A spur pinion slides onto a keyed 35 mm motor shaft, and something has to keep it there. That is this part's whole job. Straight teeth give no steady thrust, only vibration and the odd knock.

Measure from the pinion's outer end face. The shaft ends 5 mm inside it and has an M8 thread in its centre; a cap screw with a 13 mm head goes in there with threadlocker. The pinion's bore is 35 mm, and its keyway, 10 mm wide, reaches 20.8 mm from the axis. The tooth roots begin at a radius of 35.6 mm, and the part must stay inside them. It runs in gear oil. We build 200 robots a year with one each.

A plain disc does this, turned from C45 bar and parted off, then blackened.

Its diameter follows from the keyway, whose corners lie 21.4 mm from the axis. At 46 mm across, the disc covers them by 1.1 mm inside its chamfer, so the key can't work out either, and it stays 12.6 mm clear of the tooth roots. The hole is 9 mm for the M8 screw.

The shaft stops short of the pinion's face, so the disc bears on the pinion alone and spans the open bore. I make it 6 mm thick for that. The screw should still be tightened only lightly, since a full M8 preload would dish the disc. Threadlocker secures it, and there is no thrust to resist. All edges are broken by 0.5 mm.

The model, in build123d:

```python
"""Pinion washer."""

from build123d import *

CLEAR = {3: 3.4, 4: 4.5, 5: 5.5, 6: 6.6, 8: 9, 10: 11, 12: 13.5, 16: 17.5, 20: 22}
WASHER_D = 46
WASHER_T = 6


def turned(*corners):
    """A body of revolution about z from corners (r, z), or (r, z, chamfer); a negative chamfer is a fillet."""
    with BuildPart(mode=Mode.PRIVATE) as part:
        with BuildSketch(Plane.XZ) as half:
            with BuildLine():
                Polyline(*[corner[:2] for corner in corners], close=True)
            make_face()
            for r, z, size in (corner for corner in corners if len(corner) > 2):
                (chamfer if size > 0 else fillet)(half.vertices().sort_by_distance((r, z))[0], abs(size))
        revolve(axis=Axis.Z)
    return part.part


bore = CLEAR[8]
outer = WASHER_D
length = WASHER_T
edge = 0.5

result = turned((bore / 2, 0, edge), (outer / 2, 0, edge), (outer / 2, length, edge), (bore / 2, length, edge))
```
